One bar must turn all three contact arms of a 415 V breaker together and insulate them from each other. Sizes in mm from its axis, contacts closed; "ahead" is toward the contacts, "down" toward the panel.
- Bearings: 12.3 bores, 4 long, at x ±19.75. Rooms: centre 35.4 wide, outer ones 26.4, at x ±35.
- Arms: 5 thick, on 4 mm pins 18 ahead. Each must stop 6.5° below level and 21° above; undersides 6.2 below the pin, tails 26 long.
- Springs: 10.5 across, seats 2 ahead, 14.8 down, 36 N.
- Braids: 7 thick, one on each side of every tail.
- Drive: two links on the centre pin, 8.4 over both.
- Stops: opening turns it 24° onto ribs in the outer poles, touching 18 ahead, 7 up.
- Floor: 16 down, 17.5 under the springs.

Each contact pushes back with 19 N, 48.5 ahead: 0.92 N m. Moulds open straight. 200,000 a year.

Three arms at different voltages on one shaft call for a stiff insulator, so the bar is compression moulded in BMC. Slots, troughs and spring wells all open to the front of the mould. The pin holes run across that direction and are drilled in line afterwards.

Each arm hangs in a holder 16 mm wide. Its slot is 5.7 mm wide, and 9.1 mm in the centre pole, where the links go in too. The slot's front edge stops the arm at 6.5°.

Behind the pin a trough takes tail and braids: 5 + 2 x 7 = 19 mm, in 20.4 mm. Its floor lies 8.7 mm below the axis and stops a blown-open arm at 21°. The tub round it is 24.6 mm wide, which leaves walls of about 2 mm.

The springs sit in wells about 11.2 mm across, over a floor 1.6 mm thick. The underside slopes up at both ends, to clear the case as the bar turns.

The journals are 12 mm. Only the 34.5 mm centre beam locates the bar sideways, because the outer tubs have more play.

The model, in CadQuery:

```python
"""Crossbar."""

from math import cos, radians, sin, tan
import cadquery as cq

WIDTH = 107
PITCH = 35
DRAFT = 0.6
SHUT_OFF = 3
WALL = 2
ARM_T = 5
ARM_HALF = 6.2
BRAID_D = 7
TROUGH_W, TROUGH_END, TROUGH_R = ARM_T + 2 * BRAID_D + 1.4, 12.5, 6  # the crossbar's room for tail, welds and braids
TUB_W, TUB_END, TUB_DEPTH = 24.6, 14.5, 12  # the crossbar round each trough
SHEET = 1.5
AXLE = 4
LOWER_X = 2.7
CRANK = 18
WIPE, BLOW = 6.5, 21  # degrees of the arm: overtravel, and how much further a short circuit throws it
JOURNAL = 12
BEAM = 14
HOLDER_W = 16
HOLDER_NOSE = 6
HOLDER_HEEL = 9
CONTACT_SEAT = 2 - 14.8j
CENTRE_BEAM = 34.5  # only the centre beam locates the crossbar between the partitions
TAIL_END = -26
TAIL_R = 2
CONTACT_COIL = (10.5, 1.2, 4, 20.4)  # 16.5 N between the tips and 2.3 of overtravel, with the pivots' play taken up


def turned(point, angle):
    return point * complex(cos(radians(angle)), sin(radians(angle)))


def poles(*ys):
    return [(x, y) for y in ys for x in POLES]


POLES = (-PITCH, 0, PITCH)


def slab(places, w, l, z0, z1, r=0):
    """Blocks of w x l at z0 that narrow by the draft toward z1."""
    plane = cq.Plane((0, 0, z0), (1, 0, 0), (0, 0, z1 - z0))
    outline = cq.Sketch().rect(w, l)
    if r:
        outline = outline.vertices().fillet(r).reset()
    block = cq.Workplane(plane).placeSketch(outline).extrude(abs(z1 - z0), taper=DRAFT).val()
    return cq.Workplane("XY").pushPoints(places).eachpoint(lambda loc: block.moved(loc))


def mouths(places, angle, w, z0, z1):
    """Mouths of notches that are w wide at z0 and open toward +y, turned by the angle. A slim bevel, which runs out
    at z1, leans their edges so that the mould's halves shut on each other at SHUT_OFF"""
    inset, lean = (abs(z1 - z0) * tan(radians(slope)) for slope in (DRAFT, SHUT_OFF))
    outlines = []
    for z, x, y, end in ((z0, w / 2 - inset + lean, 0, 6 + lean), (z1, w / 2 - inset, -inset, 6)):
        points = [(x - WALL, y - WALL), (x, y), (x, end), (-x, end), (-x, y), (WALL - x, y - WALL)]
        outlines.append(cq.Wire.makePolygon([cq.Vector(px, py, z) for px, py in points], close=True))
    wedge = cq.Solid.makeLoft(outlines, True)
    turn = cq.Location(cq.Vector(0, 0, 0), cq.Vector(0, 0, 1), angle)
    return cq.Workplane("XY").pushPoints(places).eachpoint(lambda loc: wedge.moved(loc * turn))


def post(places, d, z0, z1, slope=DRAFT):
    """Round bosses or cored holes, d across at z0."""
    height = abs(z1 - z0)
    d1 = d - 2 * height * tan(radians(slope))
    cone = cq.Solid.makeCone(d / 2, d1 / 2, height, cq.Vector(0, 0, z0), cq.Vector(0, 0, z1 - z0))
    return cq.Workplane("XY").pushPoints(places).eachpoint(lambda loc: cone.moved(loc))


def cross(y, d, length=WIDTH):
    """A hole or journal along x."""
    return cq.Workplane("YZ", origin=(-length / 2, 0, 0)).moveTo(y, 0).circle(d / 2).extrude(length)


def run(w, y0, y1):
    """Places, width and length of a block in each pole, from y0 to y1."""
    return poles((y0 + y1) / 2), w, abs(y1 - y0)


def crossbar_slots():
    floor = -ARM_HALF / cos(radians(WIPE)) - HOLDER_NOSE * tan(radians(WIPE))  # its front edge stops the open arm
    landing = turned(complex(TAIL_END + TAIL_R, TAIL_R), BLOW).imag - TAIL_R
    for_arm, for_links, out = ARM_T + 0.7, 2 * (LOWER_X + SHEET) + 0.7, BEAM / 2 * tan(radians(DRAFT))
    slots = (
        cq.Workplane("XY")
        .union(slab(poles(7), for_arm, 38, BEAM / 2, floor))
        .union(slab([(0, CRANK)], for_links, 19, BEAM / 2, floor))
        # takes the braids and stops the blown arm
        .union(slab(*run(TROUGH_W, -20, TROUGH_END), BEAM / 2, landing, TROUGH_R))
        .union(post(poles(CONTACT_SEAT.real), CONTACT_COIL[0] + 1.1, BEAM / 2, CONTACT_SEAT.imag))
        .union(mouths(poles(-HOLDER_HEEL - out), 180, TROUGH_W, BEAM / 2, landing))
    )
    for x, w in zip(POLES, (for_arm, for_links, for_arm)):
        slots = slots.union(mouths([(x, CRANK + HOLDER_NOSE + out)], 0, w, BEAM / 2, floor))
    return slots


drilled = True

nose = CRANK + HOLDER_NOSE
keel = CONTACT_SEAT.imag - 1.6
bar = cq.Workplane("XY")
for z, tub, low in ((BEAM / 2, BEAM / 2, BEAM / 2), (-BEAM / 2, -TUB_DEPTH, keel)):
    bar = (
        bar.union(slab([(0, 0)], CENTRE_BEAM, BEAM, 0, z))
        .union(slab(*run(TUB_W, -HOLDER_HEEL, TUB_END), 0, tub))
        .union(slab(*run(HOLDER_W, -HOLDER_HEEL, nose), 0, low))
    )
clearance = (
    cq.Workplane("YZ", origin=(-WIDTH / 2, 0, 0))
    .polyline([(-14, keel + 4), (-5, keel), (8, keel), (nose - 4, -12), (nose + 1, -7.8), (nose + 1, -20), (-14, -20)])
    .close()
    .extrude(WIDTH)
)
bar = bar.cut(clearance)  # clears the base as it turns
bar = bar.union(cross(0, JOURNAL, 1.5 * PITCH))
bar = bar.cut(crossbar_slots())
if drilled:
    bar = bar.cut(cross(CRANK, AXLE))

result = bar
```
